Beside a forklift driver, who sits sideways, runs a steel shelf with its front edge toward the forks, and its controls need a smooth cover that closes off their wiring; we build 100 trucks a year. Taking the shelf's front edge, the truck's centre line and the shelf's top as datum, the cover may fill 0 to 310 mm back and from -379 to 617 mm across, and rests on pillars 122 mm high, with M6 threads 197 back at -280 and 520 across, and 99 back at -120, 170 and 460, where a windshield is bolted on too. Six controls for 22.3 mm holes stand 197 back at -170, -110, -40, 40, 120 and 210 across, and a stop button for the same hole faces forward at 500 across, 32 mm up.

A cover a metre long, at 100 a year, suits thermoforming: one simple mould and one ABS sheet, trimmed and drilled afterwards. An injection mould of this size would never pay.

The wall is 3 mm, so the outside stands 125 mm above the shelf, and the pillars carry the top when someone leans on it. The front and both ends lean in by 4° to leave the mould. Shoulders are round, 70 mm along the front, 45 mm along the back and 38 mm at the ends, so the sheet doesn't thin at sharp corners. It still stretches from 0.31 m² to about 0.55 m², so it must start 6 mm thick to end near 3.4 mm on average; a 3 mm sheet would end near 1.7 mm.

The bottom edge stays 0.5 mm off the shelf, so the pillars and not the rim set the height. Five 6.6 mm holes take the M6 screws. The seven 22.3 mm holes are cut square to their faces, and the forward one follows the 4° lean.

CAD program (CadQuery, mm):

```python
"""Console cover. x = 623 is the shelf's front edge, y = 0 the truck's centre line and z = 0 the shelf's top."""

from math import cos, hypot, radians, sin, tan
import cadquery as cq

CLEAR = {3: 3.4, 4: 4.5, 5: 5.5, 6: 6.6, 8: 9, 10: 11, 12: 13.5, 16: 17.5}  # ISO 273 clearance holes
PANEL_HOLE = 22.3  # IEC 60947-5-1 push buttons
SIDE = 617
BULKHEAD_X, BULKHEAD_T = 908, 20
BAY_X = BULKHEAD_X + BULKHEAD_T
SHELF_Z, SHELF_T, SHELF_X = 1124, 6, 623
SHELF_TOP = SHELF_Z + SHELF_T
COVER_T = 3
COVER_DRAFT = 4
COVER_GAP = 0.5
CONSOLE_TOP = 1255
DASH_Y = -380
CONTROLS_X = 820
JOYSTICKS, KEY_AT, DIRECTION_AT, HORN_BUTTON_AT, SEAT_STOP_AT = [(CONTROLS_X, -40), (CONTROLS_X, 40)], *[(CONTROLS_X, y) for y in (120, -110, -170, 210)]
END_STOPS_Y, END_STOPS_Z = 500, 32  # stop buttons that face the forks
CONTROLS = [*JOYSTICKS, KEY_AT, DIRECTION_AT, HORN_BUTTON_AT]
COVER_SCREWS = {"dash": [(760, -500), (960, -500)], "console": [(820, -280), (820, 520)]}
SHIELD_X = 700
SHIELD_ANGLE = 40
SHIELD_BOLTS = [(SHIELD_X + SHIELD_ANGLE / 2 + 2, y) for y in (-120, 170, 460)]


def console_body(inset, floor=COVER_GAP):
    """A moulding on z = 0: its side view, drafted flanks at y0 and y1, and round shoulders; inset gives the room inside."""
    y0, y1 = DASH_Y + 1, SIDE
    top = CONSOLE_TOP - SHELF_TOP
    lean = tan(radians(COVER_DRAFT))
    rear_lean = 11 / (top + 20)

    def front(z):
        return (SHELF_X + z * lean + inset * hypot(1, lean), z)

    def rear(z):
        return (BAY_X - 6 + (top - z) * rear_lean - inset * hypot(1, rear_lean), z)

    # side view
    body = (
        cq.Workplane("XZ", origin=(0, y1, 0))
        .polyline([front(-20), front(top - inset), rear(top - inset), rear(-20)])
        .close()
        .extrude(y1 - y0)
    )
    body = body.edges("|Y").edges(">Z").edges("<X").fillet(70 - inset)
    body = body.edges("|Y").edges(">Z").edges(">X").fillet(45 - inset)

    # drafted flanks and the floor
    low, high = y0 + inset, y1 - inset
    over = top + 10
    flanks = (
        cq.Workplane("YZ", origin=(SHELF_X - 50, 0, 0))
        .polyline([
            (low + floor * lean, floor),
            (high - floor * lean, floor),
            (high - over * lean, over),
            (low + over * lean, over),
        ])
        .close()
        .extrude(400)
    )
    body = body.intersect(flanks)

    # round shoulders
    return body.faces("<Y or >Y").edges("not <Z").fillet(38 - inset)


def end_stop_place(side):
    """On the face that a cover turns to the forks; z = 0 is the shelf."""
    lean = radians(COVER_DRAFT)
    return cq.Plane(
        origin=(SHELF_X + END_STOPS_Z * tan(lean), side * END_STOPS_Y, END_STOPS_Z),
        xDir=(0, 1, 0),
        normal=(-cos(lean), 0, sin(lean)),
    )


cover = console_body(0).cut(console_body(COVER_T))
cover = (
    cover.copyWorkplane(cq.Workplane("XY", origin=(0, 0, CONSOLE_TOP - SHELF_TOP)))
    .pushPoints([*COVER_SCREWS["console"], *SHIELD_BOLTS])
    .hole(CLEAR[6])
    .pushPoints([*CONTROLS, SEAT_STOP_AT])
    .hole(PANEL_HOLE)
)
cover = (
    cover.copyWorkplane(cq.Workplane(end_stop_place(1)))
    .pushPoints([(0, 0)])
    .hole(PANEL_HOLE, 2 * COVER_T)
)

result = cover
```
